- 300,000 a year, two for each robot vacuum.
- The part carries a soft tyre, 80 mm across and 15 wide, which is moulded over it, and passes the drive to it.
- Datum: the wheel's middle plane on its axis; plus is toward the gear case.
- Axle: a hexagon 8 mm across flats, from a bearing's face at +5.5 to its end at −3.5, with a hole for a 2.9 mm screw in that end.
- Gear case: its wall lies at +8.5, and a round bearing boss, 23 mm across, reaches in to +4.1. The boss's mouth is 15.5 mm across. A gear pin's boss, 5.8 mm across and 28 mm from the axis, reaches in to +6.3.
- A fixed wall lies at −9.7.
- Load: 22 N on the tyre, 1.1 N m at peak.
- Hair and grit collect round the axle.

The gear case's boss reaches into the wheel, so the wheel is a dish: a 2.4 mm web in the middle plane, a rim 70 mm across and an open recess on each side. Twelve ribs stiffen the web on the gear case's side. They stop at +3.4, which leaves 0.7 mm to the boss. The boss inside the dish also gives hair a longer way to the bearing.

Twelve lugs on the rim, each 1.4 high, 8 long and 3 wide, key the tyre both round and across.

The hub is 12.6 mm across and ends just short of the bearing. The screw clamps its 2 mm end wall against the axle's end. At 1.1 N m each flat's working half takes 1,100 / (6 × 1.55) = 118 N over 2.3 × 9 mm, about 6 MPa on average and twice that at the corners. Injection-moulded ABS carries that.

CAD program (build123d, mm):

```python
"""Wheel. z = 0 is the gear case's wall; the datum, the wheel's middle plane, lies at z = -8.5."""

from math import acos, cos, pi, radians, sin, sqrt, tan
from build123d import *

SIDES = (1, -1)  # toward the gear case, away from it
DRAFT = 0.7
CLEAR_D = 3.2
TYRE_W = 15
RIM_D = 70
RIM_LUG = (1.4, 8, 3)
TRACK = 241
ARM_X = 129
AXLE_HEX = 8


def grown(points, by):
    """An anticlockwise outline of (x, y, corner radius), moved outward."""
    out = []
    for a, b, c in zip(points[-1:] + points[:-1], points, points[1:] + points[:1]):
        u, v = Vector(b[0] - a[0], b[1] - a[1]).normalized(), Vector(c[0] - b[0], c[1] - b[1]).normalized()
        k = by / (1 + u.dot(v))
        out.append((b[0] + k * (u.Y + v.Y), b[1] - k * (u.X + v.X), b[2] and max(b[2] + by * (1 if u.cross(v).Z > 0 else -1), 0.3)))
    return out


def outline(points, z=0.0):
    corners = []
    for a, b, c in zip(points[-1:] + points[:-1], points, points[1:] + points[:1]):
        p = Vector(b[0], b[1], z)
        u, v = (Vector(a[0], a[1], z) - p).normalized(), (Vector(c[0], c[1], z) - p).normalized()
        half = acos(u.dot(v)) / 2
        corners.append([p + u * (b[2] / tan(half)), p + (u + v).normalized() * (b[2] / sin(half) - b[2]), p + v * (b[2] / tan(half))] if b[2] else [p])
    edges = []
    for this, following in zip(corners, corners[1:] + corners[:1]):
        if len(this) > 1:
            edges.append(Edge.make_three_point_arc(*this))
        edges.append(Edge.make_line(this[-1], following[0]))
    return Wire(edges)


def oblong(x0, x1, y0, y1, r=0):
    (x0, x1), (y0, y1) = sorted((x0, x1)), sorted((y0, y1))
    return [(x0, y0, r), (x1, y0, r), (x1, y1, r), (x0, y1, r)]


def lean(z0, z1, draft=DRAFT):
    return abs(z1 - z0) * tan(radians(draft))


def drafted(points, z0, z1, draft=DRAFT):
    """The outline at z0, narrowing toward z1."""
    if not draft:
        return Solid.extrude(Face(outline(points, z0)), (0, 0, z1 - z0))
    return Solid.make_loft([outline(points, z0), outline(grown(points, -lean(z0, z1, draft)), z1)], True)


def slab(x0, x1, y0, y1, z0, z1, r=0, draft=DRAFT):
    return drafted(oblong(x0, x1, y0, y1, r), z0, z1, draft)


def block(x0, x1, y0, y1, z0, z1, r=0):
    return slab(x0, x1, y0, y1, z0, z1, r, 0)


def rod(x, y, d, z0, z1):
    return Solid.make_cylinder(d / 2, abs(z1 - z0), Plane((x, y, min(z0, z1))))


def post(x, y, d, z0, z1, draft=DRAFT):
    """d across at z0, narrowing toward z1."""
    return Solid.make_cone(d / 2, d / 2 - lean(z0, z1, draft), abs(z1 - z0), Plane((x, y, z0), x_dir=(1, 0, 0), z_dir=(0, 0, z1 - z0)))


def hexagon(flats):
    return [(flats / sqrt(3) * cos(k * pi / 3), flats / sqrt(3) * sin(k * pi / 3), 0) for k in range(6)]


BIG_BEARING_Z = -3
TYRE_Z = TRACK / 2 - ARM_X  # the wheel's middle plane, from the gear case's wall


def wheel_rim():
    """The rim's outside, with the lugs that lock the tyre on, round it and across it."""
    high, long, wide = RIM_LUG
    lug = block(RIM_D / 2 - 1, RIM_D / 2 + high, -long / 2, long / 2, TYRE_Z - wide / 2, TYRE_Z + wide / 2)
    return [post(0, 0, RIM_D, TYRE_Z, TYRE_Z + s * TYRE_W / 2, 1.5) for s in SIDES] + [lug.rotate(Axis.Z, 30 * k) for k in range(12)]


r, half = RIM_D / 2, TYRE_W / 2
with BuildPart() as wheel:
    add(wheel_rim())
    add([post(0, 0, RIM_D - 4.6, TYRE_Z + s * half, TYRE_Z + s * 1.2, 1.5) for s in SIDES], mode=Mode.SUBTRACT)
    add([post(0, 0, 12.6, TYRE_Z, BIG_BEARING_Z - 0.05), post(0, 0, 12.6, TYRE_Z, -14)])
    with PolarLocations(0, 12, 15):
        add(slab(5, r - 1, -0.7, 0.7, TYRE_Z, TYRE_Z + 3.4))
        add(slab(r - 5.5, r - 1, -0.7, 0.7, TYRE_Z, TYRE_Z - 6))
    add([drafted(hexagon(AXLE_HEX + 0.08), BIG_BEARING_Z, -12), rod(0, 0, CLEAR_D, -15, -11)], mode=Mode.SUBTRACT)

result = wheel.part
```
